Inside a toy robot's face, one piece holds both eye lenses in their seats and an LED behind each.

Datum: midway between the eyes, on the plane of the lens flanges' back faces.
- Eyes at x = ±22 mm; flanges 21 mm across. Each lens is hollow from behind, 16 mm across and 11 mm deep in the middle.
- Each flange has a peg 1.8 mm across and 1.6 mm long, 9.3 mm from the eye's centre, 23° below the horizontal on the outer side. It must set the lens's angle.
- Two bosses end on the datum plane at x = ±6, for 2 x 6 mm screws from behind.
- LEDs: 5 mm, with a 5.8 mm rim, pushed in from behind and kept there with hot melt.
- A child may push one eye inward with 30 N.
- At least 10 mm is free behind the plane.
- Needed: 200,000 a year.

The push decides the shape. One eye is 16 mm outside the nearer screw, so 30 N bends the plate there with 480 N·mm. A flat 1.6 mm ABS plate, 10 mm wide less the screw hole, would see about 144 MPa and break.

I add a closed rim behind it, 35 x 9.2 mm and 5 mm high, 1.4 mm thick at the plate and, with its draft, 1.2 mm at the free edge. With the rim, the stress at the screw falls to about 20.5 MPa. The nearer screw then holds 30 x 28 / 12 = 70 N.

Two 21 mm discs cover the lens flanges. A 1.9 mm notch in each takes the lens's peg, so a lens fits at one angle only. The LEDs sit in 5.1 mm holes, lengthened by a 1.3 mm collar in front to keep them straight. Everything lies along one direction of pull, so a plain two-part injection mould makes it.

The part in CadQuery (millimetres):

```python
"""Eye plate."""

import math
import cadquery as cq

WALL = 1.6
DRAFT = 1.0
EYE_X = 22
EYE_Z = -5
EYE_D = 18.6
SMALL = (2, 6, 3.8, 1.55, 2.2, 4.2)
EYE_TURN = 67
EYE_SCREWS = [(6, EYE_Z), (-6, EYE_Z)]
EYE_KEY = 9.3  # radius to the peg that clocks a lens
EYES = [(EYE_X, 0), (-EYE_X, 0)]


def polar(r, degrees, about=(0, 0)):
    return about[0] + r * math.cos(math.radians(degrees)), about[1] + r * math.sin(math.radians(degrees))


def oblong(width, height, r):
    """A rounded rectangle, width along x and height along z once placed on ZX."""
    return cq.Sketch().rect(height, width).vertices().fillet(r)


part = (
    cq.Workplane("XZ")
    .rect(2 * EYE_X, 10)
    .extrude(-WALL)
    .pushPoints(EYES)
    .circle(EYE_D / 2 + 1.2)
    .extrude(-WALL)
)
for s in (1, -1):  # notches for the lenses' pegs
    angle = s * EYE_TURN - 90
    notch = (
        cq.Workplane("XZ")
        .pushPoints([polar(EYE_KEY + 1, angle, (s * EYE_X, 0))])
        .slot2D(2 + 1.9, 1.9, angle)
        .extrude(-WALL)
    )
    part = part.cut(notch)

# a rim, against a push on an eye
rim = (
    cq.Workplane("ZX", origin=(0, WALL - 0.5, 0))
    .placeSketch(oblong(35, 9.2, 3))
    .extrude(5.5, taper=DRAFT)
)
pocket = (
    cq.Workplane("ZX", origin=(0, WALL, 0))
    .placeSketch(oblong(35 - 2 * 1.4, 9.2 - 2 * 1.4, 3 - 1.4))
    .extrude(6, taper=-DRAFT)
)
part = part.union(rim).cut(pocket)

part = part.union(cq.Workplane("XZ").pushPoints(EYES).circle(7.4 / 2).extrude(1.3))
part = part.cut(cq.Workplane("XZ").pushPoints(EYES).circle(5.1 / 2).extrude(3, both=True))  # for 5 mm LEDs
part = part.cut(
    cq.Workplane("XZ")
    .pushPoints([(x, 0) for x, z in EYE_SCREWS])
    .circle(SMALL[4] / 2)
    .extrude(3, both=True)
)

result = part
```
